Each leg of a six-legged robot has a hip box that swings about a vertical axis and carries the thigh between two cheeks. This cheek is the driven one: a servo's horn turns the thigh against it.

Coordinates are in the cheek's plane: x outward from the hip axis, z up from the thigh axis.
- Thigh axis: (26, 0). The horn stands upright on it, with holes for 2.2 mm tapping screws at z = ±13 and a 7 mm hub. Its centre screw is tightened from outside, after the cheek is on.
- Top and floor plates of the box: sheet 4.6 to 5.4 mm thick, centred at z = 12.5 and −12. Each has two tabs 3.5 mm wide at x = ±6.75. The top plate also has an M3 screw at x = 0.
- The robot's frames lie at z = 20 and z = −22, and must not be touched.
- Loads: 0.16 N m about the thigh axis, and 13 N upward in a landing.
- 3,000 a year.

The horn's centre must stay open to a screwdriver, while its two ends need support. That gives a C: two arms reach out to the horn's screws at z = ±13, and the mouth between them leaves hub and centre screw free. The horn can then be screwed to the cheek on the bench and pushed onto the servo with it.

It is cut by laser from 5 mm acrylic. The back is 35 mm high, which leaves 2.5 mm to the upper frame and 4.5 mm to the lower. The arms are at least 9 mm deep up to their round ends. A landing puts 6.5 N on each, 15.5 mm from the throat: 101 N mm on a 5 by 9 mm section, or 1.5 MPa. At stall, each horn screw passes 0.16 / 0.026 = 6 N.

Tab slots are 5.5 mm high for the thickest sheet. The 1.8 mm pilots for the tapping screws are drilled. There is also a round 12 mm window in the back.

The model, in FreeCAD:

```python
"""Hip horn cheek, drawn flat: y here is the brief's z, and the horn lies on the face z = 0."""

import FreeCAD as App
import Part
from FreeCAD import Vector
from math import atan2, cos, degrees, radians, sin

T, SHEET_TOL = 5, 0.4  # cast acrylic, for every plate; it comes 4.6 to 5.4 thick
PLAY = 0.3  # between cut faces, and round a bought part
SLOT = T + SHEET_TOL + 0.1  # takes the thickest sheet
SCREW_HOLE = 3.6  # clears M3, and is wide enough for the laser
PILOT_HOLE = 1.8  # drilled for a 2.2 tapping screw
FLANGE_Z = 16
FLANGE_T = 2.5
HORN_HOLE = 13
COXA = 26
CHEEK_H, CHEEK_BACK = 35, 12
ARM_R = 4.5  # round ends of the arms that carry a horn
HIP_TOP_Z = 12.5
HIP_TOP_W = 17
HIP_SERVO_Z = 9  # its base, below the nuts of the top plate
HIP_FLOOR_Z = HIP_SERVO_Z - FLANGE_Z - FLANGE_T - T / 2
HIP_TAB_W = 3.5
HIP_TAB_X = (HIP_TOP_W - HIP_TAB_W) / 2
HIP_WINDOW_D, HIP_WINDOW_Z, HIP_THROAT = 12, 1.5, 10.5


def polar(centre, radius, angle):
    return centre[0] + radius * cos(radians(angle)), centre[1] + radius * sin(radians(angle))


def bearing(start, end):
    """Direction from start to end."""
    return degrees(atan2(end[1] - start[1], end[0] - start[0]))


def arc(a, b, c):
    return Part.Arc(Vector(*a), Vector(*b), Vector(*c)).toShape()


def half_oval(length, width, end_radius):
    """The -x half of an oval of tangent arcs, long along x, from its low side to its high side."""
    centre = length / 2 - end_radius
    side_radius = (centre**2 + width**2 / 4 - end_radius**2) / (width - 2 * end_radius)
    side_centre = (0, width / 2 - side_radius)
    angle = bearing(side_centre, (centre, 0))
    x, y = polar((centre, 0), end_radius, angle)
    mid_x, mid_y = polar(side_centre, side_radius, (angle + 90) / 2)
    return [
        arc((0, -width / 2), (-mid_x, -mid_y), (-x, -y)),
        arc((-x, -y), (-length / 2, 0), (-x, y)),
        arc((-x, y), (-mid_x, mid_y), (0, width / 2)),
    ]


def hip_box_holes():
    """In a hip cheek: the tabs of top and floor plate, and the screw."""
    width = HIP_TAB_W + PLAY
    holes = [
        Part.makeBox(width, SLOT, T + 2, Vector(s * HIP_TAB_X - width / 2, z - SLOT / 2, -1))
        for s in (1, -1)
        for z in (HIP_TOP_Z, HIP_FLOOR_Z)
    ]
    holes.append(Part.makeCylinder(SCREW_HOLE / 2, T + 2, Vector(0, HIP_TOP_Z, -1)))
    return holes


gap = HORN_HOLE - ARM_R
top = CHEEK_H / 2

# Outline: the back, the two arms with their round ends, and the oval throat between them
back = Part.makePolygon([
    Vector(COXA, top, 0),
    Vector(-CHEEK_BACK, top, 0),
    Vector(-CHEEK_BACK, -top, 0),
    Vector(COXA, -top, 0),
])
low_arm = arc((COXA, -top), (COXA + ARM_R, -HORN_HOLE), (COXA, -gap))
throat = [e.translated(Vector(COXA, 0, 0)) for e in half_oval(2 * (COXA - HIP_THROAT), 2 * gap, 6)]
high_arm = arc((COXA, gap), (COXA + ARM_R, HORN_HOLE), (COXA, top))
outline = Part.Wire(back.Edges + [low_arm] + throat + [high_arm])
cheek = Part.Face(outline).extrude(Vector(0, 0, T))

holes = hip_box_holes()
holes.append(Part.makeCylinder(HIP_WINDOW_D / 2, T + 2, Vector(0, HIP_WINDOW_Z, -1)))
for y in (HORN_HOLE, -HORN_HOLE):
    holes.append(Part.makeCylinder(PILOT_HOLE / 2, T + 2, Vector(COXA, y, -1)))

result = cheek.cut(holes)
Part.show(result)
```
